Design the hatch that carries the backup cells of a robot arm. It closes an opening in the steel connector plate at the back of the base, and the cells must come out with it while the robot stays plugged in.

Datum is the centre of the opening, which is 50 mm wide and 100 mm high. The plate is 4 mm thick and can be tapped. Connectors and screw heads around it leave a field 75 mm wide and 126 mm high. A 1 mm rubber gasket lies between hatch and plate and is to be squeezed to 0.8 mm.

The battery board is 46 × 96 × 1.6 mm, with 3.2 mm holes at (±19, ±44). It hangs behind the hatch, with at least 4 mm of air between them. With its cells it weighs about 0.1 kg.

Workshop dust; opened every few years; 300 a year.

The board has to leave with the hatch, so the hatch is also its carrier. It is a flat plate of 72 × 122 mm in 3 mm DC01, which laps the opening by 11 mm on every side.

Six 4.5 mm holes for M4 screws stand at (±30.5, 0 and ±46), in the middle of the side laps. The short ends have no screw between the corners, 61 mm apart, and 3 mm sheet stays flat enough there to press the gasket.

Four 4.2 mm holes at (±19, ±44) match the board and take self-clinching standoffs. Standoffs 8 mm long, set through the sheet, hold the board 5 mm behind it. Soft DC01 flows into their grooves, and no loose nut can fall into the base. I cut the outline and screw holes by laser but drill the clinch holes in a jig, as they need to be rounder and straighter than a laser leaves them. Tumbling and powder coating follow. The four clinch holes are plugged for the coating, as a film of 0.06 to 0.08 mm would narrow them by 0.12 mm or more and keep the standoffs out; these are pressed in afterwards.

The model, in build123d:

```python
"""Battery hatch."""

import math
from typing import NamedTuple
from build123d import *

PITCH = {3: 0.5, 4: 0.7, 5: 0.8, 6: 1, 8: 1.25, 10: 1.5, 16: 2}
CLEARANCE = {3: 3.4, 4: 4.5, 5: 5.5, 6: 6.6, 8: 9, 10: 11}
SUNK_HEAD, POINT = 2.24, 140  # head of ISO 10642 in diameters; drill point angle
GASKET_GAP = 0.8


def top(z, x=0, y=0):
    return Plane((x, y, z), (1, 0, 0), (0, 0, 1))


def rear(x, y=0, z=0):
    return Plane((x, y, z), (0, -1, 0), (-1, 0, 0))


def grid(xs, ys):
    return [(x, y) for x in xs for y in ys]


class Holes(NamedTuple):
    """Equal holes in a face whose z points out of the metal. kind: through, blind, flat or reamed."""
    face: Plane
    spots: list
    d: float
    depth: float
    kind: str = "through"
    thread: int = 0
    thread_depth: float = 0
    sink: float = 0


def threads(face, spots, d, depth, through=False):
    drilled = depth if through else math.ceil(depth + 2 * PITCH[d])
    return Holes(face, spots, round(d - PITCH[d] + 0.01, 1), drilled, "through" if through else "blind", d, depth)


class Screws(NamedTuple):
    """Equal screws. face is that of the tapped piece, z toward the heads; grip is what they clamp."""
    face: Plane
    spots: list
    d: int
    length: float
    grip: float
    standard: str = "ISO4762"

    def tapped(self, face=None, through=0):
        depth = through or math.ceil(self.length - self.grip + 1.6 * PITCH[self.d])
        return threads(face or self.face, self.spots, self.d, depth, bool(through))

    def under_gasket(self):
        """Their threads, where a gasket lies between the face and the tapped piece."""
        return self._replace(grip=self.grip + GASKET_GAP).tapped(self.face.offset(-GASKET_GAP))

    def clear(self, face=None):
        sink = round(SUNK_HEAD * self.d, 1) if self.standard == "ISO10642" else 0
        return Holes((face or self.face).offset(self.grip), self.spots, CLEARANCE[self.d], self.grip, sink=sink)


def outline(corners):
    """A polygon; a third number rounds that corner."""
    points = [c[:2] for c in corners]
    turn = sum(a[0] * b[1] - a[1] * b[0] for a, b in zip(points, points[1:] + points[:1]))
    with BuildSketch() as shape:
        Polygon(*(points if turn > 0 else points[::-1]), align=None)
        for x, y, *radius in corners:
            if radius:
                fillet(shape.vertices().sort_by_distance((x, y, 0))[0], radius[0])
    return shape.sketch


def box_outline(x0, x1, y0, y1, radius):
    return outline([(x0, y0, radius), (x1, y0, radius), (x1, y1, radius), (x0, y1, radius)])


def turned(profile, face=Plane.XY):
    """A solid of revolution about the face's z, from corners (r, z)."""
    with BuildPart() as part:
        revolve(Plane.XZ * outline(profile), Axis.Z)
    return face.location * part.part


def drill(*patterns):
    for h in patterns:
        r, major = h.d / 2, (h.thread or h.d) / 2
        mouth = [(h.sink / 2, 0), (major, major - h.sink / 2)] if h.sink else [(major, 0)]
        step = [(major, -h.thread_depth), (r, -h.thread_depth)] if 0 < h.thread_depth < h.depth else []
        point = r / math.tan(math.radians(POINT / 2)) if h.kind in ("blind", "reamed") else 0
        cutter = turned([(0, 0), *mouth, *step, (r if step else major, -h.depth), (0, -h.depth - point)])
        add([h.face.location * Pos(*spot) * cutter for spot in h.spots], mode=Mode.SUBTRACT)


BOX_REAR = -165
WINDOW_Z = 96
PLATE_T = 4
HATCH_U = -42
HATCH = (72, 122, 4)
HATCH_T = 3
HATCH_SCREWS = Screws(rear(BOX_REAR - PLATE_T - 2 * GASKET_GAP, -HATCH_U, WINDOW_Z), grid((-30.5, 30.5), (-46, 0, 46)), 4, 8, HATCH_T)
STANDOFF = (4.2, 8)
BOARD_HOLES = grid((-19, 19), (-44, 44))


def flat_piece(shape, thickness, *holes):
    with BuildPart() as piece:
        extrude(shape, amount=thickness)
        drill(*holes)
    return piece.part


STANDOFF_HOLES = Holes(top(HATCH_T), BOARD_HOLES, STANDOFF[0], HATCH_T)


def centred_outline(w, h, radius):
    return box_outline(-w / 2, w / 2, -h / 2, h / 2, radius)


result = flat_piece(centred_outline(*HATCH), HATCH_T, HATCH_SCREWS.clear(Plane.XY), STANDOFF_HOLES)
```
